Each side of a robot's torso needs a member that holds the shoulder's first drive and ties three frame plates together. Heights count from the shoulder's axis and x from the torso's middle: the drive's 68 mm flange seats at x = 114.4 facing outward, its 55 mm body passes inward, and six M3 screws on a 61.5 mm circle reach 4.7 mm past the seat, at 67.5, 112.5, 157.5, 247.5, 292.5 and 337.5° from straight down, anticlockwise seen from outside. Front and back plates, 84 mm apart, bring M4 screws at x = 114 and heights −37, −107 and −180; a top plate at 38 brings two more, 35 mm either side of the axis; a shell outside uses M3 at −67 and −189, a relay inside M3 at −57 and −181. The drive's peak is 56 N m, and 400 are needed yearly.

The drive's seat and the frame's edges have to be square to each other, or the whole arm points wrong. So this is one milled plate of 6061-T6, 84 mm wide, 235 mm high and 12 mm thick.

The thickness comes from the edge threads: an M4 in the middle leaves 4 mm on each side. It also gives the drive a stepped bore, 68 mm wide and 5.6 mm deep for the flange, then 56 mm for the body. The step left is 6.4 mm thick and is tapped right through for the six M3. The six leave out two opposite places of eight, so the squares of their distances add up to only 2 r² along the line of the gaps, against 4 r² across it. If the peak torque tilts the drive the worst way, the most loaded screw gets 0.707 × √(1/2² + 1/4²) × 56 / 0.03075 = 720 N.

Edge threads are 9 mm deep and stand clear of the bore, where the metal is only 4 mm thick above and 8 mm beside it.

A window of 54 × 96 mm below the drive saves about 0.17 kg and leaves 15 mm rails. The M3 holes for shell and relay go right through, so all are tapped from the outer face. They lie on the middle line, and the edge threads are alike front and back, so one piece, turned half round, serves both sides.

The model, in build123d:

```python
"""Upright. It carries J1, the shoulder's first drive, whose axis lies at y = 0 and z = 1277: z counts from the floor, and x from the torso's middle."""

import math
from collections import namedtuple
from types import SimpleNamespace
from build123d import *

SHOULDER_X = 206
SHOULDER_Z = 1277
J1_AT = 59


def drive_size(**given):
    """A hollow joint drive. Its output face is z = 0, and the depths are measured back from there."""
    j = SimpleNamespace(**given, bearing_wide=4, board_thick=1.6)
    j.cup_from = j.race - 1.5
    j.seal_from = j.cup_from + 1.2
    j.seal_to = j.seal_from + j.seal_wide
    j.spline_end = j.cup_from + j.cup + 1.1
    j.outer_end = j.spline_end - j.spline
    j.plate_end = j.spline_end + 1.5
    j.seat = j.plate_end + 3
    j.front_from = j.spline_end + 1
    j.stator_from = j.plate_end + 1.7
    j.stator_to = j.stator_from + j.stack + 6
    j.wall_from = j.stator_to + 0.5
    j.wall_to = j.wall_from + 3
    j.rear_from = j.wall_from + 1
    j.rear_to = j.rear_from + j.bearing_wide
    j.disc_to = j.wall_to + BRAKE_YOKE + BRAKE_ARMATURE + DISC_SLOT
    j.brake_to = j.wall_to + BRAKE_LONG
    j.tail_to = j.brake_to - OUTPUT_RING - RUNNING_GAP
    j.board_from = j.brake_to + 2
    j.cover_from = j.span - 5.5
    j.grip, j.boss, j.spline_pilot = j.mount_long - 4.7, j.seal_bore + 3, j.teeth + 4
    j.rear_circle, j.brake_circle, j.lead_circle, j.disc = j.board - 7, j.motor - 3.5, j.motor - 5.2, j.motor - 9.6
    return j


BRAKE_LONG = 14
BRAKE_YOKE = 8
BRAKE_ARMATURE = 1.5
DISC_SLOT = 1.5
RUNNING_GAP = 0.8
OUTPUT_RING = 0.9
LARGE = dict(family="large", shaft=25, bearing=32, rotor_seat=27.5, shaft_end=24, shaft_bore=19, seal=22, seal_bore=28, seal_wide=4, tube=18, tube_bore=15, motor=50, air_gap=34.4, housing=55, board=54,
             motor_lead=102, screw=3, mount_long=30, out_screw=4, cable=3)
SIZE_20 = drive_size(size=20, od=68, circle=61.5, bore=56, ring=48, out_circle=36, race=9.5, cup=19, spline=8, teeth=51, stack=14, span=82, ear=11, out_grip=6.8, out_long=14, out_tap=8, cap=60, dome=4.5,
                     rated=38, peak=56, speed=180, watts=200, brake=0.6, brake_d=55, brake_watts=10, **LARGE)
SIDE_SCREWS = (1210, 1088)
FRAME_HALF = 120
FRAME_DEEP = 84
PLATE_KNEE = 1082
UPRIGHT_THICK = 12
UPRIGHT_TOP = 1315
UPRIGHT_SCREWS = (1097, 1170, 1240)
RELAY_Z = 1158
RELAY_FEET = 62
PITCH = {2: 0.4, 2.5: 0.45, 3: 0.5, 4: 0.7, 5: 0.8, 6: 1, 8: 1.25}
X, Y, Z = Vector(1, 0, 0), Vector(0, 1, 0), Vector(0, 0, 1)
Drilling = namedtuple("Drilling", "at along d depth kind bore sink", defaults=("through", None, 0))


def frame(at=(0, 0, 0), x=X, z=Z):
    return Plane(at, x_dir=x, z_dir=z).location


def point(place, *at):
    return (place * Location(Vector(*at))).position


def way(place, *direction):
    return point(place, *direction) - place.position


def polar(diameter, angle, z=0.0):
    return Vector(diameter / 2 * math.cos(math.radians(angle)), diameter / 2 * math.sin(math.radians(angle)), z)


def moved(place, holes):
    return [h._replace(at=point(place, h.at), along=way(place, h.along)) for h in holes]


def block(x0, x1, y0, y1, z0, z1):
    return Solid.make_box(abs(x1 - x0), abs(y1 - y0), abs(z1 - z0), Plane((min(x0, x1), min(y0, y1), min(z0, z1))))


def outline(points, plane=Plane.XY):
    """A face through corners (u, v) or (u, v, radius)."""
    face = Face(Wire.make_polygon([p[:2] for p in points]))
    for p in points:
        if len(p) > 2:
            face = face.fillet_2d(p[2], [face.vertices().sort_by_distance(p[:2])[0]])
    return plane * face


def prism(points, axis, start, end):
    """An outline drawn out along "x" (its corners are y, z), "y" (x, z) or "z" (x, y)."""
    plane, along = {"x": (Plane.YZ, X), "y": (Plane.XZ, Y), "z": (Plane.XY, Z)}[axis]
    return Solid.extrude(outline(points, plane).translate(along * start), along * (end - start))


def oblong(u, v, long, high, corner=None):
    corner = corner or min(long, high) / 2 - 0.1
    return [(u + a * long / 2, v + b * high / 2, corner) for a, b in ((-1, -1), (1, -1), (1, 1), (-1, 1))]


def broken(profile):
    """A turned profile of (diameter, z) or (diameter, z, chamfer), as corners (radius, z)."""
    corners, out = [Vector(p[0] / 2, p[1]) for p in profile], []
    for k, p in enumerate(profile):
        here, beside = corners[k], (corners[k - 1], corners[(k + 1) % len(corners)])
        out += [here + (other - here).normalized() * p[2] for other in beside] if len(p) > 2 else [here]
    return [(round(p.X, 4), round(p.Y, 4)) for p in out]


def half_section(profile):
    return outline(broken(profile), Plane.XZ)


def turned(profile):
    return Solid.revolve(half_section(profile), 360, Axis.Z)


def drilled_depth(hole):
    return hole.depth + {"tap": 2 * PITCH.get(hole.d, 1), "ream": 0.6}.get(hole.kind, 0)


def cutter(hole):
    through = 0.2 * ("through" in hole.kind)
    top = [(0, hole.bore[1]), (hole.bore[0], hole.bore[1]), (hole.bore[0], 0), (hole.d, 0)] if hole.bore else [(0, 0.2), (hole.d, 0.2)]
    if hole.sink:
        top = [(0, 0), (hole.sink, 0), (hole.d, (hole.d - hole.sink) / 2)]
    core = {"tap": hole.d - PITCH.get(hole.d, 1), "ream": hole.d - 0.2}.get(hole.kind)
    end = [(core, -hole.depth), (core, -drilled_depth(hole)), (0, -drilled_depth(hole))] if core else [(0, -hole.depth - through)]
    return Plane(hole.at, z_dir=-Vector(hole.along)).location * turned([*top, (hole.d, -hole.depth - through), *end])


def drill(holes):
    add([cutter(h) for h in holes], mode=Mode.SUBTRACT)


def cut(*shapes):
    for shape in shapes:
        add(shape, mode=Mode.SUBTRACT)


BOLT_ANGLES = [22.5 + 45 * k for k in range(8)]
TIE_ANGLES = BOLT_ANGLES[::4]  # two short screws hold the drive together, six long ones hold it in its link
MOUNT_ANGLES = [a for a in BOLT_ANGLES if a not in TIE_ANGLES]
CORE_PRINT = 12


def socket(j, stock):
    """The stepped bore that takes a drive, open at the output's end."""
    return [(0, CORE_PRINT), (j.od - 2 * stock, CORE_PRINT), (j.od - 2 * stock, stock - j.seat), (j.bore, stock - j.seat)]


def twist_room(j, stock, depth):
    return turned([*socket(j, stock), (j.bore, -depth), (0, -depth)])


def mount_taps(j):
    return [Drilling(polar(j.circle, a, -j.seat), -Z, j.screw, 6, "tap") for a in MOUNT_ANGLES]


UPRIGHT_IN = FRAME_HALF - UPRIGHT_THICK
J1_CASE = frame((SHOULDER_X - J1_AT, 0, SHOULDER_Z), -Z, X)
UPRIGHT_FOOT = PLATE_KNEE - 2
UPRIGHT_WINDOWS = [(0, 1152, FRAME_DEEP - 30, 96, 9)]
UPRIGHT_FACE_HOLES = [*(h._replace(depth=h.at.X - UPRIGHT_IN, kind="tap through") for h in moved(J1_CASE, mount_taps(SIZE_20))),
                      *(Drilling(Vector(FRAME_HALF, 0, z), -X, 3, UPRIGHT_THICK, "tap through") for z in (*SIDE_SCREWS, RELAY_Z - RELAY_FEET, RELAY_Z + RELAY_FEET))]
UPRIGHT_EDGE_TAPS = [*(Drilling(Vector(FRAME_HALF - UPRIGHT_THICK / 2, side * FRAME_DEEP / 2, z), -Y * side, 4, 9, "tap") for side in (1, -1) for z in UPRIGHT_SCREWS),
                     *(Drilling(Vector(FRAME_HALF - UPRIGHT_THICK / 2, side * 35, UPRIGHT_TOP), -Z, 4, 9, "tap") for side in (1, -1))]

j = SIZE_20
with BuildPart() as upright:
    add(block(UPRIGHT_IN, FRAME_HALF, -FRAME_DEEP / 2, FRAME_DEEP / 2, UPRIGHT_FOOT, UPRIGHT_TOP))
    cut(J1_CASE * twist_room(j, 0, j.span), *(prism(oblong(*size), "x", 0, 200) for size in UPRIGHT_WINDOWS))
    drill(UPRIGHT_FACE_HOLES + UPRIGHT_EDGE_TAPS)

result = upright.part
```
